- Base plate of a two-jaw tray gripper, hung under a robot's tool flange.
- Datum: the flange's axis and face; x along the jaws' travel.
- Flange: six M8 on an 80 mm circle, the first at 30°; an 8 mm dowel at (40, 0); a 50 mm centring ring that goes on down through the plate with a 28 mm neck.
- Below: four jaw rails, 95 mm long, centred at (±151.5, ±40), each with three M3 screws 40 mm apart.
- M6 posts at (−89, −123) for a cylinder and (−130, 100) for a spring.
- A sensor at (40, −116), 32 mm long, with M3 at ±12. Its 3 mm lead comes down at (−19, −32) and must keep clear of a cam turning below.
- Load: 700 N of tray, half at each end, x = ±170.
- Every gram comes off the payload. 200 a year.

Weight picks the material: at 420 × 270 × 12 mm the plate weighs 3.7 kg in 6061 and would weigh 10.7 kg in steel. Stress is no concern. Half the tray bends it beside the flange with 350 N × 120 mm, about 6.5 MPa.

The thickness comes from the threads. The M3 holes for the rails need some 9 mm with their drill points, so 12 mm keeps the top face whole. It also allows a 6 mm deep seat for the centring ring, with 6 mm left beneath.

The length carries the rails to their ends at x = 199, with 11 mm beyond. The width leaves 9 mm of metal outside the thread for the cylinder's post.

The sensor's lead lies in a channel 4 mm wide and 5 mm deep, milled into the underside, where the cam can't touch it. The outline is laser cut; seat, channel and threads are machined.

CAD program (OpenSCAD, mm):

```openscad
// Gripper plate. z = 0 is its underside; the flange's face lies on its top, at z = 12.

$fn = 96;
eps = 0.01;

// M3 blind taps, M6 through taps, M8 clearance
PITCH = 0.5;
TAP_DRILL = 2.5;
CLEAR = 9;
LEAD_IN = 0.5;
DOWEL_PRESS = 7.98;
DRILL_POINT = 0.3;

function polar(r, angle) = r * [cos(angle), sin(angle)];
function corners(x, y) = [for (i = [1, -1], j = [1, -1]) [i * x, j * y]];

TOOL_CIRCLE = 80;
TOOL_RECESS = [50, 6];
LEAD_AT = polar(37.5, 240);
GRIPPER = [420, 270, 12];
GRIPPER_CORNER = 3;
HUB_NECK = 28;
CAM_TURN = 45;
MINI_RAIL_AT = [151.5, 40];
MINI_RAIL_SCREWS = [-40, 0, 40];
PISTON_STROKE = 40;
CYLINDER_L = 124;
CRANK_R = PISTON_STROKE / 2 / cos(90 - CAM_TURN / 2);
CRANK_AT = -77;
SPRING_ANCHOR = [-130, 100];
CYLINDER_AT = CRANK_AT + CAM_TURN / 2 + 90;
CYLINDER_PIVOT = polar(CRANK_R, CRANK_AT) - polar(CYLINDER_L, CYLINDER_AT);
TRAY_SENSOR_AT = [40, -116];
TRAY_SENSOR_SCREW = 12;
LEAD_OPENING = 12;
LEAD_CHANNEL = [80, 4, 5];  // the sensor's lead is bedded in silicone in a channel under the plate, clear of the cam
TOOL_BOLTS = [for (k = [0:5]) polar(TOOL_CIRCLE / 2, 30 + 60 * k)];
TOOL_DOWEL = polar(TOOL_CIRCLE / 2, 0);

module through_holes(points, d) {
    for (p = points)
        translate([p.x, p.y, -eps])
            cylinder(d = d, h = GRIPPER.z + 2 * eps);
}

// Blind tapped holes from the underside, with the tap drill's run-out and point.
module blind_taps(points, d, depth) {
    drilled = depth + 2 * PITCH;
    for (p = points)
        translate(p)
            rotate_extrude()
                polygon([
                    [0, -eps],
                    [d / 2, -eps],
                    [d / 2, depth],
                    [TAP_DRILL / 2, depth],
                    [TAP_DRILL / 2, drilled],
                    [0, drilled + DRILL_POINT * TAP_DRILL]
                ]);
}

module gripper_blank() {
    difference() {
        linear_extrude(GRIPPER.z)
            offset(r = GRIPPER_CORNER)
                square([GRIPPER.x - 2 * GRIPPER_CORNER, GRIPPER.y - 2 * GRIPPER_CORNER], center = true);
        through_holes([[0, 0]], HUB_NECK + 1);
        through_holes([LEAD_AT], LEAD_OPENING);
    }
}

// The flange's recess, with its mouth chamfered.
module gripper_seat() {
    r = TOOL_RECESS[0] / 2;
    translate([0, 0, GRIPPER.z - TOOL_RECESS[1]])
        cylinder(r = r, h = TOOL_RECESS[1] + eps);
    translate([0, 0, GRIPPER.z - LEAD_IN])
        cylinder(r1 = r, r2 = r + LEAD_IN + eps, h = LEAD_IN + eps);
}

module gripper_channel() {
    translate([LEAD_AT.x, LEAD_AT.y, -eps])
        linear_extrude(LEAD_CHANNEL[2] + eps)
            hull()
                for (y = [0, LEAD_CHANNEL[1] - LEAD_CHANNEL[0]])
                    translate([0, y])
                        circle(d = LEAD_CHANNEL[1]);
}

difference() {
    gripper_blank();
    gripper_seat();
    gripper_channel();
    through_holes(TOOL_BOLTS, CLEAR);
    through_holes([CYLINDER_PIVOT, SPRING_ANCHOR], 6);
    through_holes([TOOL_DOWEL], DOWEL_PRESS);
    blind_taps([for (p = corners(MINI_RAIL_AT.x, MINI_RAIL_AT.y), dx = MINI_RAIL_SCREWS) [p.x + dx, p.y, 0]], 3, 7.5);
    blind_taps([for (s = [1, -1]) [TRAY_SENSOR_AT.x + s * TRAY_SENSOR_SCREW, TRAY_SENSOR_AT.y, 0]], 3, 7.5);
}
```
